Inside a welded hollow beam that carries a swivel castor at each end, this piece keeps the section square where the castor's load enters. It stands across the beam at an edge of the castor's seat, between side plates 60 mm apart, and fills the 54 mm from the seat's upper face to the underside of the top flat. The castor presses with 24 kN and its wheels trail 100 mm from the swivel axis, so it twists the beam with 2.4 kN m; air must be able to pass while the beam is welded shut, and 120 are needed a year.

Twist tries to push the hollow section into a diamond, and a plate across it stops that. The plate fills the space, 60 x 54 mm, so it can be welded to the side plates and the seat.

The twist gives a shear flow of 2.4 kN m/(2 × 80 × 70 mm), about 214 N/mm. In a 12 mm plate that is 18 MPa, and about 23 MPa across the hole, which is little for S355.

The 12 mm hole in the middle lets hot air out of the closed space during welding. It lies away from the welded edges. The blank is laser-cut with its hole and needs no further shaping.

CAD program (FreeCAD, mm):

```python
"""Rocker rib. A diaphragm on each edge of a castor's seat; its hole vents the box."""

import FreeCAD as App
import Part
from FreeCAD import Vector

CASTOR_H = 350
CASTOR_SEAT_T = 20
ROCKER_TOP = 444
ROCKER_T = 20
ROCKER_W = 100
ROCKER_FLAT, ROCKER_LAND = dict(w=ROCKER_W - 2 * ROCKER_T, h=12), 8  # flats between the two plates close the box, set back for their fillet welds


def flat(length, width, t, *holes):
    """A rectangular plate on z = 0, with holes as (diameter, points)."""
    plate = Part.makeBox(length, width, t, Vector(-length / 2, -width / 2, 0))
    for d, points in holes:
        for x, y in points:
            plate = plate.cut(Part.makeCylinder(d / 2, t + 2, Vector(x, y, -1)))
    return plate


ROCKER_RIB_H = ROCKER_TOP - ROCKER_LAND - ROCKER_FLAT["h"] - CASTOR_H - CASTOR_SEAT_T

result = flat(ROCKER_FLAT["w"], ROCKER_RIB_H, ROCKER_FLAT["h"], (ROCKER_FLAT["h"], [(0, 0)]))
Part.show(result)
```
